Inside a gas-filled rotary switch, pairs of moving contacts bridge two fixed copper knives that stand 120° apart round the rotor's axis. Each knife is 8 mm thick, and its rounded end is centred 65 mm from the axis. The pair lies one on each side of the knives and shares 630 A; this part is one of the two. A resin rotor, 52 mm in diameter, is cast round their middle. On each arm, 46 mm from the axis, a spring on an M6 screw draws the pair together with 280 N. The part must last 2000 operations. Both sides should use the same piece if possible: 10,800 are needed a year.

A V of flat copper carries the current from knife to knife without a joint. Both arms are 24 mm wide and 4 mm thick, and end 72 mm from the axis, beyond the middle of the contact. A 6 mm fillet eases the inner corner, which lies in the resin.

Each blade takes 315 A: 3.3 A/mm² in the full section and 315/(17.4 × 4) = 4.5 A/mm² at the larger hole. Heating there has to be measured.

One arm has a 6.6 mm clearance hole and the other an M6 thread, both at 46 mm. Turned over, the same piece is its own mate: each screw passes one blade and threads into the other, so no nuts can come loose in the gas.

At 10,800 a year a compound die pays. It cuts outline and holes in one stroke. Tapping and silver plating follow.

The part in CadQuery (millimetres):

```python
"""Contact blade. Its mate is turned over: each screw passes one blade and is tapped into the other, and its spring draws their tips together."""

import math
import cadquery as cq

THROW = 60  # half the angle between the two arms
BLADE_R = 72
BLADE_W = 24
BLADE_T = 4
BLADE_BOLT_R = 46


def polar(radius, angle, about=(0, 0)):
    return about[0] + radius * math.cos(math.radians(angle)), about[1] + radius * math.sin(math.radians(angle))


BLADE_BOLTS = [polar(BLADE_BOLT_R, angle) for angle in (0, -2 * THROW)]

half = BLADE_W / 2
end_a, end_b = [polar(BLADE_R - half, angle) for angle in (0, -2 * THROW)]
crotch = polar(half / math.sin(math.radians(THROW)), -THROW)

blade = (
    cq.Workplane("XY")
    .moveTo(*polar(half, 90))
    .lineTo(*polar(half, 90, end_a))
    .threePointArc(polar(BLADE_R, 0), polar(half, -90, end_a))
    .lineTo(*crotch)
    .lineTo(*polar(half, 90 - 2 * THROW, end_b))
    .threePointArc(polar(BLADE_R, -2 * THROW), polar(half, -90 - 2 * THROW, end_b))
    .lineTo(*polar(half, -90 - 2 * THROW))
    .threePointArc(polar(half, 180 - THROW), polar(half, 90))
    .close()
    .extrude(BLADE_T)
    .edges("|Z")
    .edges(cq.selectors.NearestToPointSelector((*crotch, BLADE_T / 2)))
    .fillet(6)
)

blade = (
    blade.faces(">Z")
    .workplane(origin=(0, 0, 0))
    .pushPoints(BLADE_BOLTS[:1])
    .hole(6.6)
    .faces(">Z")
    .workplane(origin=(0, 0, 0))
    .pushPoints(BLADE_BOLTS[1:])
    .hole(6)
)

result = blade
```
